A patio umbrella stands on two bars crossed at right angles under its mast. This is the lower one. Heights are from the ground, lengths from the mast's axis.

- The mast's foot flange sits on top at 45 mm, held by two M8 bolts at 57 mm either side.
- The other bar, 30 mm wide, drops over it from above. At the crossing its underside is 23.25 mm up. Below that it leaves this bar a gap 31 mm wide, and 77 mm wide in the lowest 8 mm.
- A stiffening channel with the bolts' nuts, 26.8 mm wide and 146 mm long, lies inside under the top face.
- Each arm reaches 450 to 600 mm out.
- One arm may have to carry the whole moment at the mast's foot, 350 N m.
- Loose ballast lies on it; it stays on wet paving.
- 40,000 a year.

The bar has to be stiff, hollow for the channel and cheap, so I press it from 1.21 mm S235 strip as a hat section: 30 mm wide on top, 45 high, with feet 76 mm across. At 1,000 mm long it reaches 500 mm each way.

With all 350 N m on one arm, the section modulus of about 2,400 mm³ gives 146 MPa, against a yield of 235.

Inside, 27.6 mm takes the 26.8 mm channel. The notch for the other bar is cut from above, 31 mm long and 22.5 mm deep. That leaves 0.5 mm on each side and 0.75 mm under the crossing bar, so the two tops lie level for the flange. The notch removes the top face, so flange and channel help the remaining webs and feet to carry the bending there.

Two 9 mm holes take the M8 bolts. All cuts are made in the press, and powder coating follows.

The part in CadQuery (millimetres):

```python
"""Lower bar."""

import cadquery as cq

BAR_L, BAR_W, BAR_H, BAR_SPAN, BAR_T, BAR_BEND = 1000, 30, 45, 76, 1.21, 3  # 18 gauge
NOTCH_W = BAR_W + 1
BOLT_R = 57
BOLT_HOLE = 9


def both_sides(half):
    return [(-y, z) for y, z in half] + half[::-1]


# sharp-cornered hat section: upper skin, then back along the lower skin
UPPER = both_sides([(BAR_SPAN / 2, BAR_T), (BAR_W / 2, BAR_T), (BAR_W / 2, BAR_H)])
LOWER = both_sides([(BAR_SPAN / 2, 0), (BAR_W / 2 - BAR_T, 0), (BAR_W / 2 - BAR_T, BAR_H - BAR_T)])


def at_bend(edge):
    return abs(edge.Center().y) < BAR_W / 2 + BAR_T


def inside_bend(edge):
    return at_bend(edge) and BAR_T / 2 < edge.Center().z < BAR_H - BAR_T / 2


def outside_bend(edge):
    return at_bend(edge) and not inside_bend(edge)


def hat_bar():
    return (
        cq.Workplane("YZ")
        .polyline(UPPER + LOWER[::-1])
        .close()
        .extrude(BAR_L / 2, both=True)
        .edges("|X")
        .filter(inside_bend)
        .fillet(BAR_BEND)
        .edges("|X")
        .filter(outside_bend)
        .fillet(BAR_BEND + BAR_T)
        .faces(">Z")
        .workplane(origin=(0, 0, BAR_H))
        .rarray(2 * BOLT_R, 1, 2, 1)
        .hole(BOLT_HOLE)
    )


# halving notch
notch = cq.Workplane("XY", origin=(0, 0, BAR_H)).box(NOTCH_W, BAR_SPAN, BAR_H)

result = hat_bar().cut(notch)
```
